This arm moves a breaker's toggle, swinging 22 degrees each way about a 7.9 mm pin on the toggle's axis. Angles run from forward, upward positive, at mid-swing. A driving rod's pin, riveted into the arm by a 5 mm tail, sits at 29.7 mm, -56 degrees. A fork plate lies 64 mm forward; from the arm's right face its M5 screws are 45 left, 3 up, and 33.5 left, 8 down and 15 up, the toggle 69 left. Two fixed 7.9 mm guide pins stand at 54 mm, 90 degrees, and 38 mm, 243 degrees; their 13 mm heads hold the arm to a fixed plate on its right, with 0.3 mm of play. A follower straight above must ride at 69 mm radius at on (arm up) and 77 at off. The unit's back ends 51.7 mm behind the pivot; its slot for the arm is 8 mm wide, from 28.5 to 62.5 mm above the pivot. At on, the arm must hook round a plate 2 to 5 mm beyond the back, reaching 18 mm above the pivot; at off it must lie inside. Reset takes 160 N at the toggle, welded contacts up to 1 kN. 3,000 a year.

Toggle drive, cam and hook all need the same motion, so one plate does all three and they cannot get out of step. It is laser-cut from 4.76 mm S355 and bent once; the pivot is then reamed to 8 mm and the fork's holes tapped in a jig.

The toggle is 67 mm to the side of the plate's middle, so its force twists the 40 mm high arm. At reset this gives 3 x 160 x 67 / (40 x 4.76²) = 35 MPa. At 1 kN it is over 220 MPa in shear, past yield: welded contacts must not be forced. Curved slots over the two guide pins keep the plate from tilting.

Behind the cam the rim runs on at 77 mm radius into a claw, undercut to 61 mm. At on it stands 25 mm out of the back with the plate inside its hook; at off it is just within.

The model, in FreeCAD:

```python
"""Bail: the arm at mid-swing. Origin on the pivot's axis, at the arm's right face; x forward, y up, z left."""

from math import cos, radians, sin

import FreeCAD as App
import Part
from FreeCAD import Vector

THICK = 4.76
GA11 = 3.04
M5 = 5
BREAKER_X = 74.5
THROW, OVERTRAVEL = 20, 2  # up to on, and down through off to reset; the operator goes further, for its play
STROKE = THROW + OVERTRAVEL
HANDLE_X = 142
BAIL_R = 29.7
BAIL_ARM = -56
PIVOT_BORE = 8
PIN_D = PIVOT_BORE - 0.1
EYE_TAIL = 5
CRANK_X = HANDLE_X + GA11 / 2  # right face of the bail
BAIL_REACH, BAIL_DISC, BAIL_GUIDES = 64, 47.5, [(54, 90), (38, 243)]  # two guide pins in curved slots keep the bail from tilting
FORK_SCREWS = [(24, 3), (35.5, -8), (35.5, 15)]
BAIL_TAPS = [(y, CRANK_X - BREAKER_X - x) for x, y in FORK_SCREWS]
CAM_LOW, CAM_HIGH, CLAW_R = 69, 77, 61


def polar(radius, angle):
    return Vector(radius * cos(radians(angle)), radius * sin(radians(angle)), 0)


def arc(a, b, c):
    return Part.Arc(a, b, c).toShape()


def centre_arc(radius, start, end):
    return arc(polar(radius, start), polar(radius, (start + end) / 2), polar(radius, end))


def arc_slot(radius, start, end, width, height):
    """Curved slot with round ends, as a solid to cut away."""
    r = width / 2
    outline = Part.Wire([
        centre_arc(radius + r, start, end),
        arc(polar(radius + r, end), polar(radius, end) + polar(r, end + 90), polar(radius - r, end)),
        centre_arc(radius - r, end, start),
        arc(polar(radius - r, start), polar(radius, start) + polar(r, start - 90), polar(radius + r, start)),
    ])
    return Part.Face(outline).extrude(Vector(0, 0, height))


def bail_flange(t, low, high, root):
    """Bent sheet from the root out to the reach and left (along z) past the fork's screws."""
    top = BAIL_TAPS[0][1] + 7.5
    inner, outer = 2 * t, 3 * t
    x, c = BAIL_REACH - outer, cos(radians(45))  # bend's centre is at x, outer
    section = Part.Wire([
        Part.makeLine(Vector(root, low, 0), Vector(x, low, 0)),
        arc(Vector(x, low, 0), Vector(x + outer * c, low, outer - outer * c), Vector(BAIL_REACH, low, outer)),
        *Part.makePolygon([
            Vector(BAIL_REACH, low, outer),
            Vector(BAIL_REACH, low, top),
            Vector(BAIL_REACH - t, low, top),
            Vector(BAIL_REACH - t, low, outer),
        ]).Edges,
        arc(Vector(BAIL_REACH - t, low, outer), Vector(x + inner * c, low, outer - inner * c), Vector(x, low, t)),
        *Part.makePolygon([Vector(x, low, t), Vector(root, low, t), Vector(root, low, 0)]).Edges,
    ])
    flange = Part.Face(section).extrude(Vector(0, high - low, 0))
    corners = [e for e in flange.Edges if e.CenterOfMass.z > top - 0.01 and abs(e.Length - t) < 0.01]
    return flange.makeFillet(3, corners)


def bail_blank():
    # Swings in line with the toggle and carries the fork; its cam works the follower and ends in the claw
    t, low, high, root = THICK, -15, 25, 45
    start, foot, crest, gullet, heel, point = 58, 90, 108, 131, 153, 168  # angles round cam and claw
    gullet_r = (CLAW_R - BAIL_DISC) / 2
    outline = Part.Wire([
        *Part.makePolygon([
            polar(BAIL_DISC, -30),
            Vector(root, low, 0),
            Vector(root, high, 0),
            polar(CAM_LOW, start),
        ]).Edges,
        centre_arc(CAM_LOW, start, foot),
        Part.makeLine(polar(CAM_LOW, foot), polar(CAM_HIGH, crest)),
        centre_arc(CAM_HIGH, crest, heel),
        Part.makeLine(polar(CAM_HIGH, heel), polar(CLAW_R, point)),
        centre_arc(CLAW_R, point, gullet),
        arc(
            polar(CLAW_R, gullet),
            polar(BAIL_DISC + gullet_r, gullet) + polar(gullet_r, gullet - 90),
            polar(BAIL_DISC, gullet),
        ),
        centre_arc(BAIL_DISC, gullet, 330),
    ])
    web = Part.Face(outline).extrude(Vector(0, 0, t))
    for radius, angle in BAIL_GUIDES:
        web = web.cut(arc_slot(radius, angle - STROKE - 1, angle + STROKE + 1, PIN_D + 0.5, t))
    web = web.cut(Part.makeCylinder(EYE_TAIL / 2 + 0.05, t, polar(BAIL_R, BAIL_ARM)))
    return web.fuse(bail_flange(t, low, high, root)).removeSplitter()


bail = bail_blank()
bail = bail.cut(Part.makeCylinder(PIVOT_BORE / 2, THICK))
for y, z in BAIL_TAPS:
    bail = bail.cut(Part.makeCylinder(M5 / 2, THICK, Vector(BAIL_REACH - THICK, y, z), Vector(1, 0, 0)))

result = bail
Part.show(result)
```
